A magnetometer stands out sideways from a drone's sensor pod on a thin stalk, and this part joins the stalk to the pod's round wall. The wall is an upright cylinder of 57.5 mm radius. At the stalk's height it has a 6 mm cable hole, and 13.5 mm to each side of that a pilot hole for a 2.2 mm tapping screw, parallel to the stalk. The stalk ends in a 10 mm spigot, 7 mm long, behind a 15 mm shoulder that must sit 68 mm from the pod's axis. Stalk and sensor weigh about 20 g, centred 80 mm out, at up to 3 g. A 2 mm lead passes through, and rain must not get in. Forty a year.

One side has to fit a cylinder and the other a round spigot, with a cable way between. That is simple to print and awkward to mill, so I print it in PA12.

The back is hollowed to 57.5 mm radius and beds on the wall in sealant over 36 x 25 mm. The front narrows to 20 mm, which leaves the screws open to a driver from outside. Their heads sit in 4.8 mm recesses, on about 4.6 mm of material.

The spigot is bonded into a 10.2 mm socket, 7.5 mm deep, and a 6 mm bore leads the cable on into the pod. At 3 g the stalk pulls with 0.6 N at 80 mm, or 0.05 N m. Levered over half the 25 mm height, that is only 2 N on each screw. Each flank also has a small slot.

The part in build123d (millimetres):

```python
"""Stalk bracket."""

from functools import cache
from build123d import *

GLUE = 0.1
POD_R = 57.5
STALK_Z = -53
BRACKET_X = -68
BRACKET_SCREW = 13.5
BRACKET_SEAT = -60.5
UP = (0, 0, 1)
OUT = (1, 0, 0)
IN = (-1, 0, 0)
ON = (Align.CENTER, Align.CENTER, Align.MIN)
TAPPING_CLEAR = 2.6


def at(x, y, z, way=UP):
    """A place whose z axis points along way."""
    return Plane((x, y, z), z_dir=way).location


@cache
def make_stalk_bracket():
    with BuildPart() as bracket:
        with BuildSketch(Plane.YZ.offset(BRACKET_X + 6)):
            with Locations((0, STALK_Z)):
                RectangleRounded(36, 25, 4)
        extrude(amount=12)
        with BuildSketch(Plane.YZ.offset(BRACKET_X)):
            with Locations((0, STALK_Z)):
                RectangleRounded(20, 25, 4)
        extrude(amount=6)
        chamfer(bracket.faces().sort_by(Axis.X)[0].edges(), 1.2)
        with Locations((BRACKET_X + 3, 0, STALK_Z + 8.5)), GridLocations(0, 20, 1, 2):  # a slot in each flank
            Box(4, 2, 2, mode=Mode.SUBTRACT)
        Cylinder(POD_R, 4 * POD_R, mode=Mode.SUBTRACT)
        with Locations(at(BRACKET_X, 0, STALK_Z, OUT)):
            Cylinder(5 + GLUE, 7.5, align=ON, mode=Mode.SUBTRACT)
            Cylinder(3, 20, align=ON, mode=Mode.SUBTRACT)
        with Locations(*[at(BRACKET_SEAT, side * BRACKET_SCREW, STALK_Z, IN) for side in (1, -1)]):
            Cylinder(2.4, 10, align=ON, mode=Mode.SUBTRACT)
            Cylinder(TAPPING_CLEAR / 2, 12, mode=Mode.SUBTRACT)
    return bracket.part


result = make_stalk_bracket()
```
